Two battery packs slide side by side into a box under an aircraft's hub. Something soft must keep them from jumping up against the plate above.

- The packs' tops are level and lie 7 mm under that plate.
- Together they are 128 mm wide, centred, and 192 mm long.
- They slide in lengthwise by hand and mustn't drag on the part.
- Each pack weighs 2.33 kg.
- One part goes near the front and one near the rear. The rear one lies over a screw head, 5.7 mm across and 1.65 mm high, 30 mm from its middle: 29 mm to the left and 7.8 mm towards the front.
- The part stays on the plate when the packs come out.
- Dry surroundings; 240 a year.

Foam is soft enough not to mark a pack, and can be laser-cut from sheet without a tool. The pad is glued to the plate, so it stays there when the packs are changed.

At 6.5 mm thick it leaves 0.5 mm above the packs. They slide in freely, but can rise only that far before the foam takes them.

A length of 120 mm across the box covers most of both packs with one piece. The width of 24 mm gives 120 x 24 = 2,880 mm² for both, so lifting forces are spread. The four outer corners are rounded to 3 mm, which makes them less likely to peel as a pack passes.

A plain rectangle would have no room for the screw head: the head would push the glued foam down by up to 1.65 mm, which is 1.15 mm more than the gap of 0.5 mm, and a pack would drag there. So the pad has a notch in its front long edge, 8 mm wide and 9 mm deep, centred 29 mm to the left of the pad's middle. It leaves over 1 mm round the head, for gluing the pad on by hand. It takes only 72 of the 2,880 mm², which leaves 2,808 mm², and does no harm in the front pad, so both are cut alike. The fit should still be tried with a pack.

The part in CadQuery (millimetres):

```python
"""Battery pad."""

import cadquery as cq

PRESS_PAD = (120, 24, 6.5)
PAD_NOTCH, PAD_NOTCH_X = (8, 9), -29  # width and depth, in the front edge (+y): room for a screw head under the plate

size = PRESS_PAD
corner = 3

pad = (
    cq.Workplane("XY")
    .box(*size, centered=(True, True, False))
    .edges("|Z")
    .fillet(corner)
)
notch = (
    cq.Workplane("XY")
    .center(PAD_NOTCH_X, size[1] / 2)
    .rect(PAD_NOTCH[0], 2 * PAD_NOTCH[1])
    .extrude(size[2])
)

result = pad.cut(notch)
```
